An inductive sensor must report when a turning crank is within its dwell. Design the flag that it sees; the crank carries two, on opposite sides.

- The crank's top face is flat from its hub, 14.5 mm in radius, to its rim at 31.5 mm.
- The sensor is an M12 with a 4 mm range. It looks at the crank's axis from 36.75 mm away, 5 mm above the top face.
- The dwell lasts 22.5 degrees of crank angle. The signal must fill most of it and never outlast it.
- Roller nuts and their washers on the same face reach a radius of 31.4 mm. They must not trigger the sensor.
- A bearing housing hangs 14 mm above the face.
- The crank turns at 31 rpm, either way, in greasy surroundings. The flag must not shift in angle.
- 400 flags a year.

The signal's length depends on the flag's width, and its safety on the flag being the only metal in range. I laser-cut its outline from S235, since an inductive sensor has its full range on mild steel, drill the two 3.4 mm holes, which are too narrow to laser-cut cleanly through 10 mm, and zinc-plate it.

The outer end is an arc of 34.5 mm radius about the crank's axis, so the gap stays 2.25 mm as it passes. The crank's rim and the nuts stay more than 5 mm from the sensor, outside its range.

The flag is 10 mm wide, which covers 2 x asin(5 / 34.5) = 16.7 degrees. The sensor sees it a little before and after that; I estimate 21 degrees of signal, to be tested. 

It is 10 mm thick, centred on the sensor's axis. With a 3 mm screw head on top it passes the housing by 1 mm. Two M3 screws in a radial line, 7 mm apart, keep it from swinging, which a single screw would not. The play in their 3.4 mm holes still lets the outer end sit 0.6 mm, or 1 degree, to one side, while 21 degrees of signal leave only 0.75 to spare at each end of the dwell. So a jig must hold the flag in line with the crank's axis while the screws are tightened.

The part in OpenSCAD (millimetres):

```openscad
// Count flag.

$fn = 96;

CLEAR_3 = 3.4;
FLAG_R = 34.5;  // only the flags come within the count sensor's 4 mm, not the rollers' nuts
FLAG_FROM = 16;
FLAG_T = 10;
FLAG_CORNER = 1;
FLAG_W = 10;  // gives an estimated 21 degrees of signal in the dwell's 22.5
FLAG_SCREWS = [[20.5, 0], [27.5, 0]];
eps = 0.01;


module bore(d, depth) {
    translate([0, 0, -depth - eps])
        cylinder(d = d, h = depth + 2 * eps);
}


module bar() {
    offset(r = FLAG_CORNER)
        offset(delta = -FLAG_CORNER)
            intersection() {
                translate([FLAG_FROM, -FLAG_W / 2])
                    square([FLAG_R, FLAG_W]);
                circle(FLAG_R, $fn = 360);
            }
}


module flag() {
    difference() {
        linear_extrude(FLAG_T)
            bar();
        for (p = FLAG_SCREWS)
            translate([p[0], p[1], FLAG_T])
                bore(CLEAR_3, FLAG_T);
    }
}

flag();
```
